Design the first and longest length of the track that carries caps up the inside of a vibrating bowl. A cap is 20 mm across, 13 high and weighs 1.3 g. They travel clockwise in a row against the wall, thrown forward 88 times a second.

Heights are from the face under the bowl, angles anticlockwise from above. The wall is 3 mm thick and 390 inside. The running face is banked 8° down toward it. At the wall this face starts 41.3 mm high at 13°, level with a ramp, and ends 93.8 mm high at 355°, one full turn and 18° further on, where the next length begins. From 13° clockwise to 222° an upright strip stands under the inner edge, reaching out to at least 163.6 mm from the axis.

Part of a 5 kg heap may rest on it. Dry, indoor use; 200 bowls a year, and no money for dies.

The rise of 52.5 mm over 378° makes 50 mm a turn, or 2.3° at the wall. Where the end overlaps the start, 47 mm stays open between them, enough for a cap in any position.

The bank tips a cap against the wall at its top, so its base begins 13 x tan 8° = 1.8 mm out and ends at 21.8 mm. I make the track 32 mm wide, which leaves 10 mm for caps that wander. A second row side by side with the first would have its centre at about 32 mm, right on the edge, but one that nests in the gaps of the first has it at 11.8 + 20 x sin 60° = 29.1 mm and stays on. So this length can carry a second row, and a length further up, less than 29 mm wide, must drop it. The inner edge comes to 163 mm from the axis and rests on the upright strip.

Flat bar of 32 x 3 mm, wound on edge, gives the whole helix in one piece with no die and little waste. Winding stretches the outer edge by about 16/179 = 9 %, which 304 takes easily. The 3 mm matches the wall that it is welded to. It is lined after welding.

The part in CadQuery (millimetres):

```python
"""Inner track. Its z counts from 252 mm below the face under the bowl, on the bowl's axis."""

import math
import cadquery as cq

BOWL_R = 195
TRACK_W = 32
TRACK_T = 3
TRACK_PITCH = 50
TRACK_BANK = 8
TRACK_TOP = 384.5
TRACK_START = 13 + 2 * 360
EXIT_ANGLE = 76
SCALLOP_START = 355


def tan(angle):
    return math.tan(math.radians(angle))


def track_z(angle, radius=BOWL_R):
    """Height of the running face of the inner track."""
    return TRACK_TOP - (angle - EXIT_ANGLE) * TRACK_PITCH / 360 + (BOWL_R - radius) * tan(TRACK_BANK)


def along_helix(section, start, end, z, pitch):
    """Sweeps an upright section from one angle up to another; its heights count from z at the start."""
    path = cq.Wire.makeHelix(pitch, abs(end - start) * pitch / 360, BOWL_R, lefthand=end < start)
    return (
        section.sweep(path, isFrenet=True)
        .rotate((0, 0, 0), (0, 0, 1), start)
        .translate((0, 0, z))
    )


def along_track(section, start, end):
    """Clockwise up the inner track; heights count from its seam with the wall."""
    return along_helix(section, start, end, track_z(start), TRACK_PITCH)


width = TRACK_W
start = TRACK_START
end = SCALLOP_START

section = (
    cq.Workplane("XZ", origin=(BOWL_R, 0, 0))
    .transformed(rotate=(0, 0, -TRACK_BANK))
    .rect(-width, -TRACK_T, centered=False)
)

result = along_track(section, start, end)
```
